A cabinet under a ceramic basin stands on the floor and must not tip when a child hangs on an open drawer. This part ties it to the wall and joins the cabinet's two sides at the back.

Datum: left side's inner face, floor, cabinet's front plane.

- Sides at 0 and 738 across.
- Room in depth: 427 to the wall at 445. The sides' rear edges touch the wall.
- The ceramic rim rests on it at height 772.
- Pipes need everything below height 550 free.
- A 15 mm divider butts on its front face at 490–505 across, up to height 650.
- Right of the divider, drawers block all access.
- The basin's waste boss, 80 mm across, hangs at 369 across, down to height 612.
- Tipping moment: 85 Nm about the floor at the front.
- Damp room; 10,000 a year.

The wall fixing comes first. Two 5 mm screws at height 617 share 85 / 0.617 = 138 N. They go at 89 and 449 across: the second is as far right as is handy before the divider, and its head is still 35 mm clear of the waste boss, seen from the front. Their 5.5 mm holes are countersunk, so the heads lie flush.

The rail is 18 mm MDF, sawn, painted and bored, 738 x 180. Its lower edge, at height 592, leaves the pipes free and takes a 1 mm PVC band.

Each end is drawn to its side by two cams, 96 mm apart, with a dowel between. With the front face at depth 427, the bolts stand 10.5 mm from the sides' rear edges. The rail's back lies against the wall, so the screws cannot bow it.

A bolt pilot and a dowel hole in the front face take the divider.

CAD program (CadQuery, mm):

```python
"""Upper rear rail.

The origin is the middle of its front face: 369 across, at height 682 and depth 427.
x runs to the right, y up and z towards the cabinet's front.
"""

import cadquery as cq

T = 15
BAND_T = 1  # PVC edge band, within the boards' sizes
RAIL_T = 18  # flush rails are thicker, so that their cam bolts stand 10.5 from the sides' edges
WIDTH, HEIGHT = 768, 772
INNER = WIDTH - 2 * T
UPPER_RAIL_H = 180
WALL_SCREWS_X, WALL_SCREWS_Z, WALL_HOLE = (-280, 80), 617, 5.5  # screwed to the wall against tipping; both are reached through the doors
DIVIDER_TOP = 650  # cut low under the bowl
GAP = 3
FRONT_W = 254
COLUMN = FRONT_W + GAP
DIVIDER_X = COLUMN / 2
BORE_DEEP = 12
CAM_D = 15
CAM_REACH = 34
BOLT_PILOT = 5
BOLT_HOLE = 8
BOLT_HOLE_DEEP = 30
DOWEL_D, DOWEL_L, DOWEL_IN_FACE = 6, 30, 10
SYSTEM = 32
WALL_SCREW_HEAD = 10

RAIL_Z = HEIGHT - UPPER_RAIL_H / 2  # the rail's middle in the cabinet
CAMS_Y = (-3 * SYSTEM / 2, 3 * SYSTEM / 2)

# The board, less the band along its lower edge
rail = (
    cq.Workplane("XY")
    .center(0, BAND_T / 2)
    .rect(INNER, UPPER_RAIL_H - BAND_T)
    .extrude(-RAIL_T)
)

# Bolt, dowel and cam holes of the joints with the cabinet's sides
end = cq.Workplane("YZ", origin=(-INNER / 2, 0, -T / 2))
bolt_holes = end.pushPoints([(y, 0) for y in CAMS_Y]).circle(BOLT_HOLE / 2).extrude(BOLT_HOLE_DEEP)
dowel_hole = end.circle(DOWEL_D / 2).extrude(DOWEL_L - DOWEL_IN_FACE + 1)
cam_holes = (
    cq.Workplane("XY")
    .pushPoints([(CAM_REACH - INNER / 2, y) for y in CAMS_Y])
    .circle(CAM_D / 2)
    .extrude(-BORE_DEEP)
)
for holes in (bolt_holes, dowel_hole, cam_holes):
    rail = rail.cut(holes).cut(holes.mirror("YZ"))

# Bolt pilot and dowel hole for the divider
rail = (
    rail.faces(">Z").workplane(origin=(0, 0, 0))
    .pushPoints([(DIVIDER_X, DIVIDER_TOP - SYSTEM - RAIL_Z)])
    .hole(BOLT_PILOT, BORE_DEEP)
    .faces(">Z").workplane(origin=(0, 0, 0))
    .pushPoints([(DIVIDER_X, DIVIDER_TOP - 2 * DOWEL_D - RAIL_Z)])
    .hole(DOWEL_D, DOWEL_IN_FACE + 1)
)

# Wall screws
result = (
    rail.faces(">Z").workplane(origin=(0, 0, 0))
    .pushPoints([(x, WALL_SCREWS_Z - RAIL_Z) for x in WALL_SCREWS_X])
    .cskHole(WALL_HOLE, WALL_SCREW_HEAD, 90)
)
```
